- Takes 150 A (4 kA for 0.1 s) from a cable to a contact socket that stands at right angles on it.
- Datum: where the two axes cross.
- Socket: 11.2 across, its shoulder 0.5 below the cable's axis, with a peg 5.0 across and 4.5 long beneath. The joint is permanent and carries all the current.
- Cable: stranded copper, 35 mm², stripped 14. The crimp dies take a barrel of 10.6 outside and 8.2 bore.
- Plastic is moulded round the piece up to 35.5 along the cable; the crimp must lie beyond that.
- An O-ring groove 16 across in that plastic, at 24 to 27, needs 1 mm of wall under it.
- A push-button crosses 1.6 above the cable's axis, from 7 to 16.5 along it.
- The mating half's shroud enters a well round the socket, 20.8 across, whose floor is 1.0 above the cable's axis.
- Behind the datum the plastic reaches only to 8.3, where an open pocket begins; the piece must end inside the plastic.
- Keep 35 mm² of copper throughout. Yearly need: 100,000.

All the shapes lie on one axis except a flat and a hole, so I turn the lug from 12.7 mm bar of copper ETP, whose skin stays on the head. Under the O-ring groove this leaves 1.65 of plastic.

The flat is milled 0.5 below the axis and runs to 18, so that the button passes over it. The section left there is 57 mm². A 5.1 cross hole takes the peg with 0.05 a side, a gap that braze fills. Peg and shoulder together give about 150 mm² of joint. The flat also gives the drill a square start.

Past 28 the head tapers to the 10.6 barrel. With its 8.2 bore the barrel has 35.4 mm². The bore is 14 deep and ends at 51, so the crimp starts 1.5 beyond the plastic. Brazing heat leaves the barrel soft for crimping. Silver plating follows, together with the socket.

The part in OpenSCAD (millimetres):

```openscad
// Crimp lug. Origin where the two axes cross; z runs along the cable, y up toward the socket.

$fn = 96;
eps = 0.01;

// lug barrel for 35 mm2
crimp_d = 10.6;
crimp_bore = 8.2;
crimp_depth = 14;
lug_l = 51;

lug_head_d = 12.7;
lug_back = 6.5;
lug_head_l = 28;
lug_taper = 1.5;

lug_flat = -0.5;
lug_flat_l = 18;
lug_hole = 5.1;

head = lug_head_d / 2;
outside = crimp_d / 2;
bore = crimp_bore / 2;

module body() {
    rotate_extrude()
        polygon([
            [0, -lug_back],
            [head - 0.5, -lug_back],
            [head, 0.5 - lug_back],
            [head, lug_head_l],
            [outside, lug_head_l + lug_taper],
            [outside, lug_l - 0.3],
            [outside - 0.3, lug_l],
            [bore + 0.4, lug_l],
            [bore, lug_l - 0.4],
            [bore, lug_l - crimp_depth],
            [0, lug_l - crimp_depth - bore * tan(20)]
        ]);
}

module lug() {
    difference() {
        body();

        // the flat carries the socket, and passes under the shroud and the button
        translate([-lug_head_d, lug_flat, -lug_back - eps])
            cube([2 * lug_head_d, lug_head_d - lug_flat, lug_flat_l + lug_back + eps]);

        rotate([90, 0, 0])
            cylinder(d = lug_hole, h = 2 * lug_head_d, center = true);
    }
}

lug();
```
